Holds a plug-in drone arm in the body and lets it go under one thumb. Datum: the pivot's axis, x outward along the arm, y up.

- Pivot pin: 3 mm, in the arm, between cheeks 10.6 mm apart.
- Catch pin: 3 mm, in the body, at (-15, 0.5) with the arm home.
- Top of arm and body: y = -6; the arm begins at x = -6.
- Spring: 5 mm diameter, standing on the arm at x = 9; 10 mm long when latched, 12 mm free, about 4.4 N/mm.
- Room: x from -36, where the body's cover stands, to a wall at 19.8.
- Must snap over the catch pin by itself as the arm goes in, and open within 14°.
- Holds a pull of 71 N, the loaded aircraft hanging from one arm.
- Outdoors, wet and gritty; 1,200 a year.

A pull on the arm should close the hook, not open it. The catch pin lies 0.5 mm above the pivot, so an upright hook face does that.

The lever is milled from 6061, 10 mm wide between the cheeks, with its outline cut in one set-up. A ramp of about 40° on the nose rides up over the pin. The hook reaches 3.2 mm below the pin's top, which takes about 11° of the 14° to clear. A heel just inboard of the pivot stands 0.2 mm off the arm. With the arm out it holds the lever about 2° past shut, so the ramp still meets the pin.

Over the pin the lever is about 4 mm deep, and 71 N stresses it to some 11 MPa. The tail rises to a thumb pad. A 6 mm pocket underneath holds the spring, which pushes with about 9 N when latched.

The part in FreeCAD (millimetres):

```python
"""Latch lever."""

import FreeCAD as App
import Part
from FreeCAD import Vector
from math import sin, tan

PIVOT = (163, 6)
PIN_D = 3
LEVER_W = 10
SPRING_X = 172
SPRING_D = 5
SPRING_FITTED = 10
LEVER_HEEL = [(157.6, 4, 1.6), (157.6, 0.2), (159.4, 0.2)]  # rests on the arm, 2 degrees past shut, while the arm is out
LEVER = [(137.5, 10.8, 0.4), (144.6, 4.8, 0.5), (146.1, 4.8, 0.5), (146.1, 9.4, 1.6), (152.7, 5.4, 2), *LEVER_HEEL, (162, 2.5, 3), (166, 2.5, 3), (169, 4, 3), (179.5, 4),
         (180.5, 17, 1.5), (174, 18, 3), (165, 13, 8), (138, 12, 0.5)]


def outline(points):
    """A flat face through corners (x, y), or (x, y, radius) where they are rounded."""
    corners = []
    for before, here, after in zip([points[-1], *points], points, [*points[1:], points[0]]):
        p = Vector(*here[:2])
        if len(here) == 2 or not here[2]:
            corners.append([p])
            continue
        a, b = ((Vector(*q[:2]) - p).normalize() for q in (before, after))
        half = a.getAngle(b) / 2
        corners.append([p + a * (here[2] / tan(half)), p + (a + b).normalize() * (here[2] / sin(half) - here[2]), p + b * (here[2] / tan(half))])
    edges = []
    for corner, following in zip(corners, [*corners[1:], corners[0]]):
        if len(corner) == 3:
            edges.append(Part.Arc(*corner).toShape())
        if (corner[-1] - following[0]).Length > 1e-6:
            edges.append(Part.LineSegment(corner[-1], following[0]).toShape())
    return Part.Face(Part.Wire(edges))


def bore(d, length, base, direction):
    """A round cutter of diameter d from base along direction."""
    return Part.makeCylinder(d / 2, length, base, direction)


# Lies flat: x along the arm from the pivot, y up
profile = outline(LEVER).translated(Vector(-PIVOT[0], -PIVOT[1], -LEVER_W / 2))
lever = profile.extrude(Vector(0, 0, LEVER_W))
lever = lever.cut(bore(PIN_D + 0.1, LEVER_W + 2, Vector(0, 0, -LEVER_W / 2 - 1), Vector(0, 0, 1)))
lever = lever.cut(bore(SPRING_D + 1, SPRING_FITTED, Vector(SPRING_X - PIVOT[0], -PIVOT[1], 0), Vector(0, 1, 0)))

result = lever
Part.show(result)
```
